- Job: the upper end of a sculpture's tubular leg, where it is bolted under a corner of the body and can be taken off again.
- Datum: the flat underside of the body's corner boss, 40 mm across, with an 11 mm hole down its middle.
- An M10 x 65 screw comes down through that boss, which is 52 mm long, and ends 13 mm below the datum.
- One or two leg tubes of 16 to 22 mm are welded on from below. They are sawn level, and the steepest lean makes a footprint 36 mm long, centred on the screw's axis.
- Load: up to 5 kN, pressing or pulling.
- Indoors, painted with the leg.
- Six a year.

The pad has to give the screw a thread and the tubes a flat to be welded to, so a plain disc does both. It is turned from S355 bar, which welds readily to the leg.

The diameter is 48 mm. Around the longest tube footprint of 36 mm that leaves 6 mm at each end, of which 5.5 mm is flat for the weld fillet and the rest is chamfer.

The thickness is 14 mm. The screw reaches 13 mm down, so it uses nearly the whole thread and its tip stays inside the pad. At 5 kN the thread sees about 5,000 / (π × 8.5 × 13) = 14 MPa in shear.

The M10 thread runs right through, which is easy to tap and leaves no blind hole. Both rims have a 0.5 mm chamfer.

The part in FreeCAD (millimetres):

```python
"""Leg pad. Z points up: the tubes are welded on at z = 0, and the top at z = 14 lies against the corner boss, at the brief's datum."""

import FreeCAD as App
import Part
from FreeCAD import Vector

EDGE = 0.5  # lead-in chamfer of turned pieces
PAD_D = 48
PAD_T = 14
LEG_BOLT = 10

pad = Part.makeCylinder(PAD_D / 2, PAD_T)
rims = [e for e in pad.Edges if isinstance(e.Curve, Part.Circle)]
pad = pad.makeChamfer(EDGE, rims)

# tapped right through, drawn at the thread's major diameter
hole = Part.makeCylinder(LEG_BOLT / 2, PAD_T + 2, Vector(0, 0, -1))

result = pad.cut(hole)
Part.show(result)
```
